Gas and vacuum enter a bench pressure gauge through its back wall, which also carries the internal manifold. From the wall's centre, in mm and with x to the right as seen from the instrument's front, the case's side flanges offer M4 threads at (±197, ±58), two inlets with M20 threads pass through at (-165, -46) and (-47, -46), and the manifold, about 0.7 kg with its fittings, lies against the inner face at (0, 34) with M4 threads 26 mm to each side. A filter with an 18 mm body screws into the manifold's centre from outside and must be changeable there; the case is 428 mm wide, its floor's underside is 76 mm below the centre and the top's underside 77.5 mm above, and 200 walls are needed a year for dry rooms.

Since the side flanges already bring the threads, this wall can be a flat sheet with no folds: 1.52 mm DC01, laser cut and powder coated. The manifold's 0.7 kg acts almost in the plane of the sheet, where thin steel is stiff.

It measures 428 x 152 mm. That covers the floor's edge below and leaves 1.5 mm under the top, so the wall comes off without disturbing the top.

Four 4.5 mm holes at the corners take the case screws. The two inlets get 20.5 mm holes, 0.25 mm clear all round their threads. The manifold is held by screws through two more 4.5 mm holes. Between them a 22 mm hole leaves 2 mm round the filter's body, so the filter unscrews from outside while the manifold stays put. There is still 12.7 mm of sheet between that opening and each screw hole.

The part in OpenSCAD (millimetres):

```openscad
// Rear panel.

$fn = 96;

// clearance holes
CLEAR_4 = 4.5;
CLEAR_20 = 20.5;
FITTING_ROOM = 22;  // hole round the filter's 18 mm body
CASE_W = 430;
CASE_H = 152;
SHEET = 1.52;
SHELL_W = CASE_W - 2;
CORNER_R = 3;
FIX_X = 197;  // case screws, from the middle
FIX_Z = 58;
CORNERS = [for (x = [-FIX_X, FIX_X], z = [-FIX_Z, FIX_Z]) [x, z]];
VALVES = [[-165, -26], [-47, -26], [165, -26]];  // pressure, vacuum, vent
INLETS = [for (i = [0, 1]) [VALVES[i][0], -46]];
MANIFOLD_AT = [0, 34];
MANIFOLD_SCREWS = [[-26, 0], [26, 0]];

// Round holes in a sketch.
module holes(d, places) {
    for (p = places)
        translate(p)
            circle(d = d);
}

module panel() {
    translate([0, 0, -SHEET])
        linear_extrude(SHEET)
            difference() {
                offset(r = CORNER_R)
                    square([SHELL_W - 2 * CORNER_R, CASE_H - 2 * CORNER_R], center = true);
                holes(CLEAR_4, CORNERS);
                holes(CLEAR_20, INLETS);
                translate(MANIFOLD_AT) {
                    holes(CLEAR_4, MANIFOLD_SCREWS);
                    holes(FITTING_ROOM, [[0, 0]]);
                }
            }
}

panel();
```
